Loose 2 mm rollers run between a gripper's finger and its two rails, and this plate closes one end of the finger so that they cannot roll out; 8,000 are needed a year. The finger's end is 9.2 mm wide and 5 mm high up to the jaw's pad, with two M1.6 countersunk screws (2.4 mm heads) 5 mm apart and 3.4 mm above its back. Each roller row is centred 4.75 mm from the finger's middle and 2 mm above its back, in a square way of 2 mm sides standing on its corner, half in the finger and half in a rail that starts 4.9 mm out. The plate slides along the rails without touching them, and where two fingers meet it has 0.8 mm of room.

Eight thousand flat pieces a year suit a stamping tool: pierced at one station, blanked at the next, then countersunk. Stainless 304 sheet of 0.5 mm leaves 0.3 mm free where the fingers meet.

The outline follows the finger's 9.2 × 5 mm end and adds a pointed tab on each side. The tab reaches into the rail's groove, so it covers the outer half of the way as well and a roller cannot slip past. Its flanks run parallel to the groove's, 0.2 mm clear. The corners are rounded to 0.3 mm.

The 1.8 mm holes are countersunk to 2.4 mm, so the screw heads lie flush and take none of the room between the fingers. The plate is symmetrical about its middle, so one part fits every finger end.

The part in build123d (millimetres):

```python
"""End plate."""

import math
from build123d import *

RAIL_HEIGHT = 5
ROLLER_D = 2
RACE_Y, RACE_Z = 4.75, 2  # from the finger's middle and from its back
RACE_DEPTH = ROLLER_D / math.sqrt(2)
FINGER_WIDTH = 9.2
PLATE_THICKNESS, PLATE_HOLE, PLATE_CORNER = 0.5, 1.8, 0.3
TAB_PLAY = 0.2
PLATE_SCREW_PITCH = 5
PLATE_SCREW_Z = 3.4
PLATE_SCREW_HEAD = 2.4
PLATE_HOLES = [(side * PLATE_SCREW_PITCH / 2, PLATE_SCREW_Z) for side in (-1, 1)]


def plate_outline():
    """An end plate's corners, with a pointed tab for each rail's groove."""
    side, tip = FINGER_WIDTH / 2, RACE_Y + RACE_DEPTH - TAB_PLAY * math.sqrt(2)
    right = [(side, 0), (side, RACE_Z - tip + side), (tip, RACE_Z), (side, RACE_Z + tip - side), (side, RAIL_HEIGHT)]
    return right + [(-x, y) for x, y in right[::-1]]


with BuildPart() as plate:
    with BuildSketch() as sketch:
        Polygon(*plate_outline(), align=None)
        fillet(sketch.vertices(), PLATE_CORNER)
    extrude(amount=PLATE_THICKNESS)
    with Locations([(*at, PLATE_THICKNESS) for at in PLATE_HOLES]):
        CounterSinkHole(PLATE_HOLE / 2, PLATE_SCREW_HEAD / 2, counter_sink_angle=90)

result = plate.part
```
